An electronics box sits across a driverless truck, on two posts. This part forms its floor, front and top; separate panels close both ends, and a door closes the rear. Datum: the box's front face (x, rearward), its underside (z) and its middle (y).

- Outside height 350 mm; door plane at x = 187; end panels start at |y| = 412.
- Posts' seats under the floor at (75, ±335), each with four M8 threads on 88 x 46 mm. A cable loom up to 33 mm thick, with its bush, rises through the middle of each.
- On top, a 60 mm square column at (50, 0) is welded on and carries about 5 kg with its sensors. Their cables come down inside it.
- A radio antenna for a 22 mm panel hole at (80, 240) on top.
- The battery is hoisted past 5.5 mm ahead of the front face, so nothing may stand out there.
- 300 a year, indoors.

Three sides from one sheet save two long welds and keep the front smooth for the battery to pass. Two bends with a 4 mm inside radius make a U, 350 mm high, 187 mm deep and 824 mm long.

I use 3 mm S235. It bends easily, takes the welds of column and end panels, and is painted afterwards. All holes are laser cut in the flat sheet, well away from the bends.

The floor has eight 9 mm holes for the posts' screws. Three 36 mm holes take snap-in bushes for the looms: two over the posts, and one in the top under the column. The antenna's hole is 22.5 mm.

The part in build123d (millimetres):

```python
"""Box shell, in the truck's coordinates: the brief's datum lies at x = 420, y = 0, z = 1240."""

import math
from functools import cache
from build123d import *

T3 = 3.04
T6 = 6.35
T8 = 7.94
BEND_R = {T3: 4, T6: 10, T8: 18}
CLEAR = {3: 3.4, 4: 4.5, 5: 5.5, 6: 6.6, 8: 9, 10: 11, 12: 13.5, 16: 17.5}
BAY_X = 465
POST = 60
POST_Y = 335
POST_X = BAY_X + POST / 2
LOOM_D = 36
CAP_W = 76
CAP_PITCH = 88
BOX_FRONT, BOX_REAR, BOX_Y, BOX_LOW, BOX_TOP = 420, 610, 415, 1240, 1590
DOOR_X, BOX_IN = BOX_REAR - T3, BOX_Y - T3
BUTTON_HOLE = 22.5
ANTENNA_AT = (500, 240)
COLUMN_X = 470
SIDES = (-1, 1)


def grid(across, up, middle=(0, 0)):
    return [(middle[0] + a * across / 2, middle[1] + b * up / 2) for a in SIDES for b in SIDES]


def outline(*corners, on=Plane.XY):
    """A closed sketch through corners (u, v) or (u, v, radius)."""
    with BuildSketch() as sketch:
        Polygon(*[c[:2] for c in corners], align=None)
        for u, v, r in (c for c in corners if len(c) == 3 and c[2]):
            fillet(sketch.vertices().sort_by_distance((u, v, 0))[0], r)
    face = sketch.face()
    return on * (face if face.normal_at().Z > 0 else -face)


def shifted(path, by):
    """An open path moved to its left; the radii at its corners follow."""
    ways = [(Vector(b[:2]) - Vector(a[:2])).normalized() for a, b in zip(path, path[1:])]
    moved = []
    for corner, a, b in zip(path, [ways[0], *ways], [*ways, ways[-1]]):
        p = Vector(corner[:2]) + Vector(-a.Y - b.Y, a.X + b.X) * (by / (1 + a.dot(b)))
        moved.append((p.X, p.Y, *[r - by * math.copysign(1, a.cross(b).Z) for r in corner[2:]]))
    return moved


def bent(t, *path, on=Plane.XY):
    """The section of a bent plate: path is one face, the metal lies to its left. A corner without a radius takes the gauge's."""
    path = list(path)
    for k in range(1, len(path) - 1):
        if len(path[k]) == 2:
            a, b, c = (Vector(p[:2]) for p in path[k - 1:k + 2])
            path[k] = (*path[k], BEND_R[t] + t * ((b - a).cross(c - b).Z > 0))
    return outline(*path, *reversed(shifted(path, t)), on=on)


BOX_SCREWS = [p for s in SIDES for p in grid(CAP_PITCH, CAP_W - 30, (POST_X, s * POST_Y))]


@cache
def make_box_shell():
    with BuildPart() as shell:
        extrude(bent(T3, (DOOR_X, BOX_TOP), (BOX_FRONT, BOX_TOP), (BOX_FRONT, BOX_LOW), (DOOR_X, BOX_LOW), on=Plane.XZ), BOX_IN, both=True)
        with Locations(*[(*p, BOX_LOW) for p in BOX_SCREWS]):
            Hole(CLEAR[8] / 2, 5)
        with Locations(*[(POST_X, s * POST_Y, BOX_LOW) for s in SIDES], (COLUMN_X, 0, BOX_TOP)):
            Hole(LOOM_D / 2, 5)
        with Locations((*ANTENNA_AT, BOX_TOP)):
            Hole(BUTTON_HOLE / 2, 5)
    return shell.part


result = make_box_shell()
```
